Under the sloping arm of a monitor mount, two leads need a tidy path that moves with the arm.

- Datum: underside of the arm's lower link, z = 0; x from its lower hinge.
- The link is a steel channel 25.6 mm wide, with 4 mm outside radii on its lower corners.
- It has two M3 threads on its centreline, at x = 100 and 150, ending 3.5 mm above z = 0.
- Two leads of up to 8 mm diameter pass side by side and must slide as the arm moves from 32° down to 52° up.
- It carries only the leads and an occasional knock.
- Seen from below by the user; dry rooms.
- 20,000 a year.

The trough is moulded in black ABS, with 2.5 mm walls and 1° of draft on its sides. It is a U section, 30 mm wide and 20 mm deep, with its open side against the link.

The screws have to pass through the space for the leads, so I put them in two slim posts on the centreline, 5.8 mm across at the top. That leaves a lane of about 9 mm on each side for an 8 mm lead. The posts reach down 16 mm, where a 6.2 mm well in the floor hides each screw head. An M3 × 20 screw then reaches 4 mm above the link's underside and passes right through the thread.

The walls rise 2 mm past the underside, beside the link's rounded corners, so no gap shows. Both ends are cut at a slant, and the leads run in and out there. The slant alone would leave the floor with a sharp edge under the leads, about 35° at the end near the hinge and 56° at the other, which would chafe them as they slide. So I round both edges to a 1 mm radius, which runs on up the inner edges of the walls.

The part in CadQuery (millimetres):

```python
"""Cable trough. Hangs from z = 0 on two slim posts, with a lane for a 9 mm lead on each side; its walls rise to the link's corners."""

from math import radians, tan
import cadquery as cq

CORNER_R = 0.8
LIFT_L = 210
TROUGH_W, TROUGH_DEPTH, TROUGH_RISE, TROUGH_WALL, TROUGH_SCREWS, TROUGH_WELL = 30, 20, 2, 2.5, (100, 150), 6.2
TROUGH_SIDE = ((172, TROUGH_RISE), (157, -TROUGH_DEPTH), (93, -TROUGH_DEPTH), (77, -9), (94, -8), (103, TROUGH_RISE))
TROUGH_POST, TROUGH_SEAT = 5.8, 16


def cored(d, depth, draft):
    """A tapered core that enters at z = 0 and goes down."""
    foot = (d / 2 - depth * tan(radians(draft)), -depth)
    return cq.Workplane("XZ").polyline([(0, 0), (d / 2, 0), foot, (0, -depth)]).close().revolve(360, (0, 0), (0, 1))


half, low, wall = TROUGH_W / 2, TROUGH_W / 2 - (TROUGH_DEPTH + TROUGH_RISE) * tan(radians(1)), TROUGH_WALL
floor = wall - TROUGH_DEPTH

lane = (
    cq.Workplane("YZ")
    .polyline([(half - wall, TROUGH_RISE), (low - wall, floor), (wall - low, floor), (wall - half, TROUGH_RISE)])
    .close()
    .extrude(LIFT_L)
    .edges("|X and <Z")
    .fillet(1)
)
side = cq.Workplane("XZ").polyline(TROUGH_SIDE).close().extrude(TROUGH_W, both=True)
trough = (
    cq.Workplane("YZ")
    .polyline([(-half, TROUGH_RISE), (-low, -TROUGH_DEPTH), (low, -TROUGH_DEPTH), (half, TROUGH_RISE)])
    .close()
    .extrude(LIFT_L)
    .edges("|X and <Z")
    .fillet(2.5)
    .cut(lane)
    .intersect(side)
)

# Screw bosses, rounded into the floor
boss = cored(TROUGH_WELL + 2.4, TROUGH_DEPTH + wall - TROUGH_SEAT, -1)
for x in TROUGH_SCREWS:
    trough = trough.union(boss.translate((x, 0, wall - TROUGH_SEAT)))
trough = trough.edges("%CIRCLE").filter(lambda e: abs(e.Center().z - floor) < 0.01).fillet(CORNER_R)

# Round the floor's ends, where the leads slide; the radius runs on up the walls' inner edges
trough = trough.edges("|Y").filter(lambda e: abs(e.Center().z - floor) < 0.01).fillet(1)

# Posts, with their screw holes and the wells for the heads
for x in TROUGH_SCREWS:
    trough = (
        trough.union(cored(TROUGH_POST, TROUGH_SEAT, -1).translate((x, 0, 0)))
        .cut(cored(3.4, TROUGH_DEPTH, -0.6).translate((x, 0, 0)))
        .cut(cored(TROUGH_WELL, TROUGH_DEPTH, -1).translate((x, 0, -TROUGH_SEAT)))
    )

result = trough
```
